- Job: carry one belt-driven axis of a small robot, 200 mm of stroke. Origin on the motor's axis in the top face; u toward the idler, v toward the front.
- Motor below: NEMA 17, pilot 22, four M3 on 31 square. The set screws of its pulley lie 2.8 below the top face.
- Rail: 15 wide at v = 40, eight M3 at 40 pitch from u = -6. It carries 30 N, up to 117 mm ahead of it.
- Idler slider, 12 x 24.8 x 4: pin at u = 276, v = -0.7; moves 5.7 in and 0.8 out; M4 lock screw at u = 263, M3 tension screw at 254.9. Belt pull 50 N.
- Stop pins, 6 mm: u = 17 and 247.
- Home sensor: M3 at u = 44, v = -15 and -21; plug at u = 37, v = -18.
- Supports: M5 at u = 58 and 239, v = -12.5 and 55.5; dowels at v = 33.5.
- Covers screw to the edges: inner faces v = 68.8 and -25.2, M3 at u = 53 and 211; end covers u = -21.8 and 285.8, M3 at v = 21.5.
- 400 a year, indoors.

Everything that must line up along the axis sits on one face, so I mill all those seats in one set-up. The blank is 10 mm 6061 tooling plate, laser-cut to 306.8 x 94.

The rail lies in a groove 1 deep and 15.8 wide. It is pushed against one side, which makes it straight and parallel to the belt; the 0.8 left over lets it drop in. The motor's pilot enters a 22.05 bore, and its screws are sunk 4.3, so their heads lie below the face.

The slider's pocket is 4 deep, flush with the slider, and long enough for it to come 5.7 inward while the belt is laid on. The stop pins are pressed right through the plate. A 3.4 hole from the end lets a key reach the pulley's set screws.

The M5 heads are counterbored. Ten millimetres of plate also leaves room for M3 threads, 6 deep, in the edges for the covers.

CAD program (build123d, mm):

```python
"""X bed. Carries the X drive, and the base's covers by its edges"""

import math
from build123d import *

SHEET = 1.2  # all covers
PLATE = 10  # floor plate and the three beds
PITCH = {3: 0.5, 4: 0.7, 5: 0.8, 6: 1.0}
CLEAR = {3: 3.4, 4: 4.5, 5: 5.5, 6: 6.6}
HEAD_BORE = {3: (6.2, 3.3), 4: (7.6, 4.3), 5: (9.2, 5.3), 6: (11, 6.3)}  # counterbore, depth
DOWEL_SLIP = 4.02
COVER_THREAD = 6
COVER_PLAY = 0.4  # a side, between a bent, coated cover and the plate that it goes over
BASE_L = -143
BASE_R = 167
BASE_D = 97
BASE_MID = (BASE_L + BASE_R) / 2
FRAME_L, FRAME_R = BASE_L + SHEET + COVER_PLAY, BASE_R - SHEET - COVER_PLAY  # the ends of floor plate and X bed
BACK_PLAY = 0.6  # the coated back slides down between X bed and column
BACK_FACE = BASE_D - BACK_PLAY
FRAME_REAR = BACK_FACE - SHEET
FRONT_SCREWS = (BASE_MID - 79, BASE_MID + 79)
BACK_SCREWS = FRONT_SCREWS
X_BED_TOP = 69
X_BED_MID = X_BED_TOP - PLATE / 2
SUPPORT_X = (-95, 86)
SUPPORT_BOLT = 34
SUPPORT_DOWEL = -12
MOTOR_HOLES = 31
MOTOR_SEAT, MOTOR_SINK, POCKET_R = 22.05, 4.3, 3.2
PULLEY_R = 6.11
TOOTH_H = 0.72
SET_SCREW_Z, SET_KEY_HOLE = -2.8, 3.4  # a key reaches the pulley's set screws through the bed's end
IDLER_D = 12.2
IDLER_SIDE = PULLEY_R - TOOTH_H - IDLER_D / 2  # keeps the clamped strand parallel to the rail
SLIDER_T = 4
SLIDER_W = 12
SLIDER_ENDS = (-18.8, 6)
SLIDER_SCREW = -13
SLIDER_TAKE_UP = 0.8
SLIDER_RELEASE, TENSION_REACH = 5.7, 2.3  # the slider comes in so far while the belt is laid on; the tension screw stands so far from its end
TENSION_SCREW = SLIDER_ENDS[0] - TENSION_REACH
CLAMP_L = 16
CLAMP_TOP = 18
CLAMP_MID = 1
CLAMP_SCREWS = (-4.5, 4.5)
BUMPER_H = 3
STOP_PIN, STOP_D, STOP_PRESS = 17, 6, 5.98  # the stop at the motor's end; it goes right through the bed
HOME = STOP_PIN + STOP_D / 2 + BUMPER_H + CLAMP_L / 2  # where the belt clamp stands at home
FLAG_REACH = 9.8
FLAG_SCREWS = (-4.5, 4.5)
SENSOR_SCREWS = [(-7, -3), (-7, 3)]
SENSOR_LEAD = -14
SENSOR_WAY = 9.2
RAIL_SEAT, RAIL_PLAY = 1, 0.8  # a rail lies against one side of its groove
MGN15 = dict(rail=(15, 10), pitch=40, block=(42, 32, 16), steel=26.7, holes=(20, 25), thread=4, under=4)


class Drive:
    """One axis: its frame, its travel between the bumpers, how far out from home it stands, and where rails, blocks and sensor lie."""

    def __init__(self, name, plane, travel, out, guide, rails, rail_from, rail_long, blocks, sensor_side, flag_ahead, flag_z):
        self.name, self.plane, self.place, self.travel, self.out, self.guide = name, plane, Location(plane), travel, out, guide
        self.rails, self.rail_from, self.rail_long = rails, rail_from, rail_long
        self.clamp = HOME + out
        self.stops = (STOP_PIN, 2 * HOME + travel - STOP_PIN)
        self.idler = (self.stops[1] + 29, IDLER_SIDE)
        self.sensor = (HOME + flag_ahead - 6, sensor_side)
        self.flag = Location((self.clamp + flag_ahead, sensor_side, flag_z), (0, 0, 0 if sensor_side > 0 else 180))
        count = int((rail_long - 10) // guide["pitch"]) + 1
        self.rail_holes = [rail_long / 2 + guide["pitch"] * (k - (count - 1) / 2) for k in range(count)]
        self.rail_screws = [(rail_from + u, v) for v in rails for u in self.rail_holes]
        self.blocks = [(self.clamp + u, v) for v in rails for u in blocks]
        self.block_screws = [(u + a * guide["holes"][0] / 2, v + b * guide["holes"][1] / 2) for u, v in self.blocks for a in (-1, 1) for b in (-1, 1)]
        self.block_top = guide["block"][2] - RAIL_SEAT
        self.clamp_screws = [(self.clamp + u, CLAMP_MID) for u in CLAMP_SCREWS]
        self.flag_screws = [(self.clamp + flag_ahead + u, sensor_side - math.copysign(FLAG_REACH, sensor_side)) for u in FLAG_SCREWS]

    def at(self, u, v, w=0):
        """A point of the drive's frame in the product's."""
        return tuple(self.plane.from_local_coords((u, v, w)))

    def local(self, x, y, z):
        """A point of the product in the drive's frame."""
        return tuple(self.plane.to_local_coords(Vector(x, y, z)))


X = Drive("x", Plane((144, 70, X_BED_TOP), (-1, 0, 0), (0, 0, 1)), 202, 54, MGN15, (40,), -13.5, 295, (-21, 25), -18, 26, CLAMP_TOP - SHEET)
UP = (0, 0, 1)
LEFT = (-1, 0, 0)
RIGHT = (1, 0, 0)
FRONT = (0, -1, 0)
REAR = (0, 1, 0)
CUT = Mode.SUBTRACT


def on(point, out=UP):
    """The place at a point of a face, its z along the face's outward normal."""
    return Location(Plane(point, (1, 0, 0) if abs(Vector(out).X) < 0.5 else (0, round(Vector(out).X), 0), out))


def level(points, z):
    return [(x, y, z) for x, y in points]


def square(x0, x1, y0, y1, radius=0):
    return [(x0, y0, radius), (x1, y0, radius), (x1, y1, radius), (x0, y1, radius)]


def centred(width, height, radius=0, at=(0, 0)):
    return square(at[0] - width / 2, at[0] + width / 2, at[1] - height / 2, at[1] + height / 2, radius)


def corners_of(width, height):
    return [c[:2] for c in centred(width, height)]


def outline(corners, plane=Plane.XY):
    """A sketch through corners (a, b) or (a, b, radius)."""
    with BuildSketch(plane) as sketch:
        Polygon(*[c[:2] for c in corners], align=None)
        for a, b, *radius in corners:
            if any(radius):
                fillet(sketch.vertices().sort_by_distance((a, b, 0))[0], radius[0])
    return sketch.sketch


def prism(corners, axis, low, high, mode=Mode.ADD):
    """Extrudes an outline from low to high along z (corners in x, y), y (x, z) or x (y, z)."""
    plane, way = {"z": (Plane.XY.offset(low), UP), "y": (Plane.XZ.offset(-low), REAR), "x": (Plane.YZ.offset(low), RIGHT)}[axis]
    extrude(outline(corners, plane), high - low, dir=way, mode=mode)


def slab(x0, x1, y0, y1, z0, z1, mode=Mode.ADD):
    with Locations((min(x0, x1), min(y0, y1), min(z0, z1))):
        Box(abs(x1 - x0), abs(y1 - y0), abs(z1 - z0), align=Align.MIN, mode=mode)


def drilled(points, out, d, depth):
    with Locations([on(p, out) for p in points]):
        Cylinder(d / 2, depth, align=(Align.CENTER, Align.CENTER, Align.MAX), mode=CUT)


def tapped_blind(points, out, size, depth):
    """A thread at its major diameter, and the tap drill three pitches deeper."""
    drilled(points, out, size, depth)
    drilled(points, out, size - PITCH[size], depth + 3 * PITCH[size])


def counterbored(points, out, size, through, deep=None):
    drilled(points, out, CLEAR[size], through)
    drilled(points, out, HEAD_BORE[size][0], deep or HEAD_BORE[size][1])


def rail_grooves(drive):
    """Each rail's groove, from side to side; the rail bears on the side with the smaller y."""
    wide = drive.guide["rail"][0]
    return [(v - wide / 2, v + wide / 2 + RAIL_PLAY) for v in drive.rails]


def slider_pocket(drive):
    u, v = drive.idler
    return (u + SLIDER_ENDS[0] - SLIDER_RELEASE, u + SLIDER_ENDS[1] + SLIDER_TAKE_UP + 0.5, v - SLIDER_W / 2 - 0.15, v + SLIDER_W / 2 + 0.15)


def drive_seats(drive, ends):
    """What each bed has: rail grooves, motor seat, stop pin holes, the slider's pocket and the sensor's holes."""
    for v0, v1 in rail_grooves(drive):
        slab(*ends, v0, v1, -RAIL_SEAT, 0, CUT)
    drilled(level(drive.rail_screws, 0), UP, 3, PLATE)
    drilled([(0, 0, 0)], UP, MOTOR_SEAT, PLATE)
    drilled([(ends[0], 0, SET_SCREW_Z)], LEFT, SET_KEY_HOLE, -ends[0])
    counterbored(level(corners_of(MOTOR_HOLES, MOTOR_HOLES), 0), UP, 3, PLATE, MOTOR_SINK)
    drilled([(u, 0, 0) for u in drive.stops], UP, STOP_PRESS, PLATE)
    prism(square(*slider_pocket(drive), POCKET_R), "z", -SLIDER_T, 0, CUT)
    for u, size in ((SLIDER_SCREW, 4), (TENSION_SCREW, 3)):
        drilled([(drive.idler[0] + u, drive.idler[1], 0)], UP, size, PLATE)
    u, v = drive.sensor
    drilled([(u + a, v + b, 0) for a, b in SENSOR_SCREWS], UP, 3, PLATE)
    drilled([(u + SENSOR_LEAD, v, 0)], UP, SENSOR_WAY, PLATE)


SUPPORT_BOLTS = [(x, BASE_D / 2 + y) for x in SUPPORT_X for y in (-SUPPORT_BOLT, SUPPORT_BOLT)]
SUPPORT_DOWELS = [(x, BASE_D / 2 + SUPPORT_DOWEL) for x in SUPPORT_X]

(u1, v1, _), (u0, v0, _) = X.local(FRAME_L, SHEET, 0), X.local(FRAME_R, FRAME_REAR, 0)
with BuildPart() as bed:
    prism([(u0, v0, 1), (u1, v0, 1), (u1, v1, 5), (u0, v1, 5)], "z", -PLATE, 0)
    drive_seats(X, (u0, u1))
    counterbored([X.local(*p, X_BED_TOP) for p in SUPPORT_BOLTS], UP, 5, PLATE)
    drilled([X.local(*p, X_BED_TOP) for p in SUPPORT_DOWELS], UP, DOWEL_SLIP, PLATE)
    tapped_blind([X.local(x, SHEET, X_BED_MID) for x in FRONT_SCREWS], REAR, 3, COVER_THREAD)
    tapped_blind([X.local(x, FRAME_REAR, X_BED_MID) for x in BACK_SCREWS], FRONT, 3, COVER_THREAD)
    tapped_blind([X.local(FRAME_L, BASE_D / 2, X_BED_MID)], RIGHT, 3, COVER_THREAD)
    tapped_blind([X.local(FRAME_R, BASE_D / 2, X_BED_MID)], LEFT, 3, COVER_THREAD)

result = bed.part
```
